A bulldozer's hull has an opening in each side wall, through which a sealed unit is drawn out for service. The cover closes it against mud, rain and thrown stones, and carries no other load. Measured from the opening's centre, the hole is 320 mm long and 145 mm high with 15 mm corners. The 25 mm wall has four M12 threads at ±185 mm along and ±57.5 mm up. A post begins 336 mm ahead of the centre and a rail 152 mm above it. Splash that creeps past is harmless. The shop needs 24 a year.

Nothing loads this cover but stones and weather, so a flat plate does the job. It is laser-cut from 6 mm S355 and painted, with no bend and no weld.

At 410 × 185 mm it overlaps the opening by 45 mm at each end, where the threads are, and by 20 mm above and below. It stays clear of the post and the rail. The 13.5 mm holes give M12 bolts 1.5 mm of play, which takes up the error between a cut plate and threads in a welded hull. The corners have a 15 mm radius.

There is no gasket or groove. The unit behind is sealed, and a dry joint comes apart cleanly after months in mud.

CAD program (CadQuery, mm):

```python
"""Service cover. x is forward and y up, from the machine's origin: the opening's centre is at (220, 1407.5). z = 0 is the middle of the plate."""

import cadquery as cq


def grid(xs, ys):
    return [(x, y) for x in xs for y in ys]


CLEAR = {3: 3.4, 5: 5.5, 6: 6.6, 8: 9, 10: 11, 12: 13.5, 16: 17.5, 20: 22, 24: 26, 30: 33}  # ISO 273, medium
HATCH = (60, 380, 1335, 1480)
HATCH_T = 6
HATCH_BOLTS = grid((HATCH[0] - 25, HATCH[1] + 25), (HATCH[2] + 15, HATCH[3] - 15))


def panel(x0, x1, y0, y1, thickness, r):
    return (
        cq.Workplane("XY")
        .center((x0 + x1) / 2, (y0 + y1) / 2)
        .rect(x1 - x0, y1 - y0)
        .extrude(thickness / 2, both=True)
        .edges("|Z")
        .fillet(r)
    )


def make_service_cover():
    bolt_holes = (
        cq.Workplane("XY")
        .pushPoints(HATCH_BOLTS)
        .circle(CLEAR[12] / 2)
        .extrude(HATCH_T, both=True)
    )
    return panel(HATCH[0] - 45, HATCH[1] + 45, HATCH[2] - 20, HATCH[3] + 20, HATCH_T, 15).cut(bolt_holes)


result = make_service_cover()
```
